The oil in a pump's sump is drawn up at its centre and leaves through 2 mm jets, which dirt could block. The strainer stands round the pickup.
- It stands on the flat sump floor, z = 0.
- A fixed roof above it has its underside at z = 37.5, with a locating spigot 44.3 across that hangs down to z = 34. The roof is 50 across.
- Lowest oil level: z = 26.5.
- Flow: about 1.3 mL/s of warm mineral oil.
- It stays in the sump and is rinsed with it at each oil change.
- 200 a year.

With the roof and the floor closing the ends, the strainer only has to be a tube. I cut it flat from 0.5 mm 304 sheet by laser, roll it to 45.7 mm outside and butt-weld the seam, midway between two slits. Left open, the seam could spring wider than a slit and let dirt through. It then slips over the spigot with 0.2 mm of play all round. At 37 mm high it has 0.5 mm of play under the roof, so it is held without a fastener.

There are 36 upright slits, 0.5 mm wide, as narrow as the sheet is thick and a quarter of the jets' bore. They run from z = 5 to 25. Sediment stays on the floor below them, and they lie wholly under the lowest oil level, so no foam is drawn in. Their area is 36 × 0.5 × 20 = 360 mm², so the oil passes at under 4 mm/s.

The part in build123d (millimetres):

```python
"""Strainer."""

from build123d import *

def circle(d, count, z, start=0, below=False):
    """Places on a bolt circle; holes and shanks run along each place's -z."""
    return [Rot(0, 0, start + 360 * k / count) * Pos(d / 2, 0, z) * Rot(180 * below, 0, 0) for k in range(count)]


STRAINER_D, STRAINER_T, STRAINER_H, SLITS, SLIT, SLIT_Z = 45.7, 0.5, 37, 36, (0.5, 20), 15


def turned(*corners, mode=Mode.ADD):
    """Revolves a half section; a corner is (diameter, z) or (diameter, z, chamfer)."""
    with BuildSketch(Plane.XZ) as half:
        Polygon([(d / 2, z) for d, z, *_ in corners], align=None)
        for d, z, size in (corner for corner in corners if len(corner) == 3):
            chamfer(half.vertices().sort_by_distance((d / 2, z, 0))[0], size)
    revolve(half.sketch, Axis.Z, mode=mode)


def ring(bore, d, low, high, mode=Mode.ADD):
    turned((bore, low), (d, low), (d, high), (bore, high), mode=mode)


with BuildPart() as strainer:
    ring(STRAINER_D - 2 * STRAINER_T, STRAINER_D, 0, STRAINER_H)
    with Locations(circle(STRAINER_D, SLITS, SLIT_Z, 180 / SLITS)):
        Box(4 * STRAINER_T, *SLIT, mode=Mode.SUBTRACT)

result = strainer.part
```
